- Job: takes one pole's current, 1600 A, from flexible braids inside a draw-out breaker to a spring contact in its cradle.
- Datum: the pole housing's rear face and the bar's mid-height (mm).
- Spring contact: copper fingers grip 15 thick and 60 wide, 21 behind the datum. A closed breaker may slide out 5.7 before it trips, with the fingers still on full thickness. They must spread by themselves on entry. The fixed terminal starts 52 behind. Before it, 40 behind, a web of the contact's steel cage crosses the bar's path.
- Braids: seven, 8 wide at 8.6 pitch, ends 14 high. They need a face at 60 degrees to the horizontal, facing forward and up, its lower edge 66 in front and 4.6 below the middle.
- A brass support underneath, ending 44 in front, carries the bar and is bolted to it 54 in front, 18 to each side.
- The bar passes a transformer opening of 60.8 x 15.8.
- At most 3.5 A/mm². 9,000 a year.

The fingers ask for 60 x 15 mm, and that is a stock size of copper bar. I saw it to 103 mm and mill only the two ends. It passes the transformer with 0.4 mm to spare all round.

The full section of 900 mm² carries 1.8 A/mm². The narrowest place is at the two M6 threads, where 1600 / (48 x 15) = 2.2.

At the rear the last 4 mm taper at 30 degrees on both faces, to 10.4 mm, and so wedge the fingers apart. The bar ends 37 mm behind the datum, 3 mm short of the cage's web. Full thickness runs 12 mm past their contact line. After 5.7 mm of sliding, 6.3 remain.

At the front a slanted face, 14 mm long, takes the welded braids side by side across 59.6 of the 60 mm. It cuts 7 mm into the upper side. The threads for the support's screws lie 12 mm from the front edge, so 2 mm of copper stays between them and the slant.

Silver plating keeps the joint's resistance low through years without movement.

The part in FreeCAD (millimetres):

```python
"""Lower stab. y runs rearward, and the pole housing's rear face lies at y = 270; z = 0 is the bar's mid-height."""

from math import cos, radians, sin, tan

import FreeCAD as App
import Part
from FreeCAD import Vector

BAR_W = 60
BAR_T = 15
STAB_END = 307
STAB_LEAD = 4
SUPPORT_SCREWS = [(-18, 216), (18, 216)]
TAIL_W = 14
WELD_SLANT = 60
STAB_FRONT = 204


def prism(corners, width):
    """A polygon drawn in y, z and extruded along x, centred on x = 0."""
    points = [Vector(-width / 2, y, z) for y, z in corners]
    face = Part.Face(Part.makePolygon(points + points[:1]))
    return face.extrude(Vector(width, 0, 0))


def stab(start):
    """A bar with a lead-in of 30 degrees for the spring contact; z = 0 is its middle."""
    h, nose = BAR_T / 2, BAR_T / 2 - STAB_LEAD * tan(radians(30))
    return prism([(start, -h), (STAB_END - STAB_LEAD, -h), (STAB_END, -nose), (STAB_END, nose), (STAB_END - STAB_LEAD, h), (start, h)], BAR_W)


edge = (STAB_FRONT, BAR_T / 2 - TAIL_W * sin(radians(WELD_SLANT)))  # the lower edge of the braids' face

weld = prism([edge, (STAB_FRONT + TAIL_W * cos(radians(WELD_SLANT)), BAR_T / 2), (STAB_FRONT, BAR_T / 2)], 2 * BAR_W)
holes = [Part.makeCylinder(6 / 2, 2 * BAR_T, Vector(x, y, -BAR_T)) for x, y in SUPPORT_SCREWS]
piece = stab(STAB_FRONT).cut(weld).cut(holes)

result = piece.removeSplitter()
Part.show(result)
```
